At the forearm's front end a hollow neck turns in two ball bearings, 100 mm outside, which fill their bore flush with the forearm's machined face. We need the piece that keeps the outer rings in and closes the front.

The face is 128 mm square and has four M6 threads, 15 deep, on a 112 mm circle, one on each half of its diagonals. The neck runs through at 80 mm diameter, turned for a standard 80 × 100 × 8 lip seal, and widens to 100 mm from 14 mm ahead of the face.

With the forearm steep, load and wrist pull outward with about 800 N; allow double for acceleration. The bearings' inner rings end at about 80 mm and must not be touched. The part should also carry one half of a gauge mark, a 4 mm hole, for the neck's zero; the other half is in the neck, 24 mm ahead of the face and at zero in line with the middle of one of its sides. 30 a year.

Two jobs share one ring here: a stop for the bearings and a seat for the seal. It is turned from 6061 tube, 124 mm outside, so it stays within the forearm's 128 mm face.

The inner lip is 4 mm thick and reaches in to 92 mm. It overlaps the outer ring by 4 mm all round and stays well clear of the inner one. The 1.6 kN goes straight into four M6 screws, 400 N each.

In front of the lip a 100 mm seat, 8 deep, takes the seal, which rests on the lip and can't be pushed into the bearing. That makes the ring 12 mm thick and leaves 2 mm to the neck's wider part.

The gauge hole, 4 mm and 5 deep, is drilled into the rim, where it can be reached with everything assembled.

CAD program (OpenSCAD, mm):

```openscad
// Neck cap.

$fn = 192;

eps = 0.01;

CLEARANCE_M6 = 6.6;
LEAD_IN = 0.5;
NECK_FLANGE_D = 124;
NECK_CAP = 12;
NECK_CAP_SCREWS = circle_of(112, 4, 45);
ZERO_HOLE = [4, 5];  // a pair across each wrist joint takes a two-pin gauge at zero

// Points evenly spaced on a pitch circle.
function circle_of(pcd, count, start = 0) =
    [for (k = [0 : count - 1]) polar(pcd / 2, start + 360 * k / count)];

function polar(radius, angle) = [radius * cos(angle), radius * sin(angle)];

module bore(d, depth) {
    translate([0, 0, -depth])
        cylinder(d = d, h = depth + eps);
}

// A place on a round face, looking outward.
module radial(r, z, angle = 0) {
    rotate([0, 0, angle])
        translate([r, 0, z])
            rotate([0, 90, 0])
                children();
}

module cap_body() {
    rotate_extrude()
        polygon([
            [92 / 2, 0],
            [NECK_FLANGE_D / 2 - LEAD_IN, 0],
            [NECK_FLANGE_D / 2, LEAD_IN],
            [NECK_FLANGE_D / 2, NECK_CAP - 1],
            [NECK_FLANGE_D / 2 - 1, NECK_CAP],
            [100 / 2 + LEAD_IN, NECK_CAP],
            [100 / 2, NECK_CAP - LEAD_IN],
            [100 / 2, 4],
            [92 / 2, 4]
        ]);
}

difference() {
    cap_body();

    for (p = NECK_CAP_SCREWS)
        translate([p[0], p[1], NECK_CAP])
            bore(CLEARANCE_M6, NECK_CAP + eps);

    radial(NECK_FLANGE_D / 2, NECK_CAP / 2, -90)
        bore(ZERO_HOLE[0], ZERO_HOLE[1]);
}
```
